A thumb and finger wind a camera's film with this knob, and sometimes twist it with 0.3 N m against a locked ratchet. Heights count from the plate below, on the knob's axis: the ratchet's hub is a hexagon, 10.3 mm across flats with 1.7 mm corner radii, from 2 to 5.6 mm, and the spool's shaft shows a 3 mm square from 5.6 to 7.8 mm with an M2 thread in its end, for a screw head 4 mm across and 1.6 mm high. Pulled up 1.8 mm, the knob frees the spool but must stay engaged with the ratchet. A cover lies beneath it at 2.8 mm, and its side wall stands 13.6 mm from the axis; 20,000 a year, handled with cold and wet fingers.

The knob turns two things and slides on one of them, so it has two sockets. A hexagon of 10.4 mm across flats slips over the ratchet's hub for 2.4 mm; pulled up 1.8 mm, it still holds by 0.6 mm. Above it a 3.04 mm square fits the shaft, and the screw clamps the knob there. Its head sinks into a recess 5 mm wide and 1.8 mm deep.

A diameter of 26.4 mm uses the room and leaves 0.4 mm to the wall. At 0.3 N m the fingers then need 300 / 13.2 = 23 N at the rim. For wet fingers the rim has 86 fine serrations, split into two bands by a groove 1.5 mm wide and 0.75 mm deep.

The underside stands at 3.2 mm, 0.4 above the cover. It is turned from 6061-T6 aluminium, with the hexagon milled, the serrations hobbed and the square broached.

The part in FreeCAD (millimetres):

```python
"""Wind knob."""

from math import cos, radians, sin

import FreeCAD as App
import Part
from FreeCAD import Vector

SQUARE = 3
KNOB_D, KNOB_Z, KNOB_GROOVE, KNOB_TEETH, KNOB_MODULE = 26.4, (3.2, 9.7), (5.4, 6.9), 86, 0.3  # teeth of the finest hob
KNOB_NECK = 0.75
HEXAGON = 10.3


def polar(r, angle, z=0):
    return Vector(r * cos(radians(angle)), r * sin(radians(angle)), z)


HUB_TOP = 5.6
SCREW_SEAT = 7.9
KNOB_SOCKET = (HEXAGON + 0.1, 1.6)

tooth = ((2.25, -0.38), (0, -0.12), (0, 0.12), (2.25, 0.38))  # depth in modules, place in pitches
teeth = [
    polar(KNOB_D / 2 - KNOB_MODULE * depth, 360 * (i + place) / KNOB_TEETH, KNOB_Z[0])
    for i in range(KNOB_TEETH)
    for depth, place in tooth
]
knob = Part.Face(Part.makePolygon(teeth + teeth[:1])).extrude(Vector(0, 0, KNOB_Z[1] - KNOB_Z[0]))

# the bevel round the top runs on past the tips of the teeth
profile = Part.makePolygon([
    Vector(0, 0, KNOB_Z[0] - 1),
    Vector(KNOB_D / 2 + 1, 0, KNOB_Z[0] - 1),
    Vector(KNOB_D / 2 + 1, 0, KNOB_Z[1] - 1),
    Vector(KNOB_D / 2 - 1, 0, KNOB_Z[1]),
    Vector(0, 0, KNOB_Z[1]),
    Vector(0, 0, KNOB_Z[0] - 1),
])
bevel = Part.Face(profile).revolve(Vector(0, 0, 0), Vector(0, 0, 1), 360)
knob = knob.common(bevel)

groove_base = Vector(0, 0, KNOB_GROOVE[0])
groove_height = KNOB_GROOVE[1] - KNOB_GROOVE[0]
groove = Part.makeCylinder(KNOB_D / 2 + 1, groove_height, groove_base).cut(
    Part.makeCylinder(KNOB_D / 2 - KNOB_NECK, groove_height, groove_base)
)
knob = knob.cut(groove)

# slides on the ratchet's hub
corners = [polar(KNOB_SOCKET[0] / 2 / cos(radians(30)), 60 * i) for i in range(6)]
socket = Part.Face(Part.makePolygon(corners + corners[:1])).extrude(Vector(0, 0, HUB_TOP))
upright = [e for e in socket.Edges if abs(e.Vertexes[0].Z - e.Vertexes[-1].Z) > HUB_TOP / 2]
socket = socket.makeFillet(KNOB_SOCKET[1], upright)

side = SQUARE + 0.04
square = Part.makeBox(side, side, KNOB_Z[1], Vector(-side / 2, -side / 2, 0))
screw_head = Part.makeCylinder(5 / 2, KNOB_Z[1] - SCREW_SEAT, Vector(0, 0, SCREW_SEAT))

result = knob.cut(socket).cut(square).cut(screw_head)
Part.show(result)
```
